In three joints of a robot arm, a power board gives off 12 W that has to reach the housing. We need the piece that carries this heat from a flat spreader down to the motor's rear plate.

Take the plate's upper face as datum. The spreader's underside lies 42.8 mm above it. Both have two M3 clearance holes, 20 mm apart, on a line 50 mm from the joint's axis and square to the radius. Screws reach 5.7 to 8.7 mm past the plate and 5.2 mm past the spreader.

On the way up, the piece passes slots in a brake plate, a sensor plate and a circuit board. The tightest are 34 mm wide, open outward, and begin 45.5 mm from the axis. Allow at most 15 K between the ends. There is no other load. Quantity: 1,500 a year.

The heat needs a short, solid metal path, and 6061 conducts well and taps cleanly. I start from flat bar of 8 × 32 mm and only mill the two ends, so the length of 42.8 mm and both contact faces come from one operation.

The section follows from the drop allowed: 0.0428 / (167 × 0.008 × 0.032) = 1.0 K/W, or 12 K at 12 W. Half the thickness would give 24 K and miss the limit.

Centred 50 mm from the axis, the bar's inner face stands at 46 mm, 0.5 mm clear of the slots. At 32 mm wide it has 1 mm on each side.

Each end has two M3 threads, 20 mm apart. They are 10 mm long at the foot, for the deeper screws, and 7 mm at the top. Tumbling takes off the burrs.

The part in FreeCAD (millimetres):

```python
"""Heat post."""

import FreeCAD as App
import Part
from FreeCAD import Vector


PITCH = {2: 0.4, 2.5: 0.45, 3: 0.5, 4: 0.7, 5: 0.8, 6: 1, 8: 1.25}
LINING = 1
DISC_THICK = 2.3
PRESSURE_HEIGHT = 2.2
RIM_TOP = LINING + DISC_THICK + PRESSURE_HEIGHT
CARRIER_AT = 30
CARRIER_THICK = 2
BOARD, BOARD_GAP = 1.6, 10
CONTROL_AT = CARRIER_AT + CARRIER_THICK + BOARD_GAP
POWER_AT = CONTROL_AT + BOARD + BOARD_GAP
HEAT = dict(post=(8, 32), screws=10, spreader=3, gap=2.3)
SPREADER_AT = POWER_AT - HEAT["gap"] - HEAT["spreader"]


FLIP = App.Rotation(Vector(1, 0, 0), 180)


def tapped(places, size, thread):
    pitch = PITCH[size]
    r = (size - pitch) / 2
    depth = thread + 2 * pitch
    mouth = Part.makeCylinder(size / 2, thread, Vector(0, 0, -thread))
    core = Part.makeCylinder(r, depth - thread, Vector(0, 0, -depth))
    tip = Part.makeCone(0, r, 0.6 * r, Vector(0, 0, -depth - 0.6 * r))
    cutter = mouth.multiFuse([core, tip])
    return [cutter.transformed(place.toMatrix()) for place in places]


def heat_post_holes():
    ends = [side * HEAT["screws"] for side in (1, -1)]
    bottom = [App.Placement(Vector(0, y, 0), FLIP) for y in ends]
    top = [App.Placement(Vector(0, y, SPREADER_AT - RIM_TOP), App.Rotation()) for y in ends]
    return tapped(bottom, 3, 10) + tapped(top, 3, 7)


def make_heat_post():
    width, length = HEAT["post"]
    post = Part.makeBox(width, length, SPREADER_AT - RIM_TOP, Vector(-width / 2, -length / 2, 0))
    for hole in heat_post_holes():
        post = post.cut(hole)
    return post


result = make_heat_post()
Part.show(result)
```
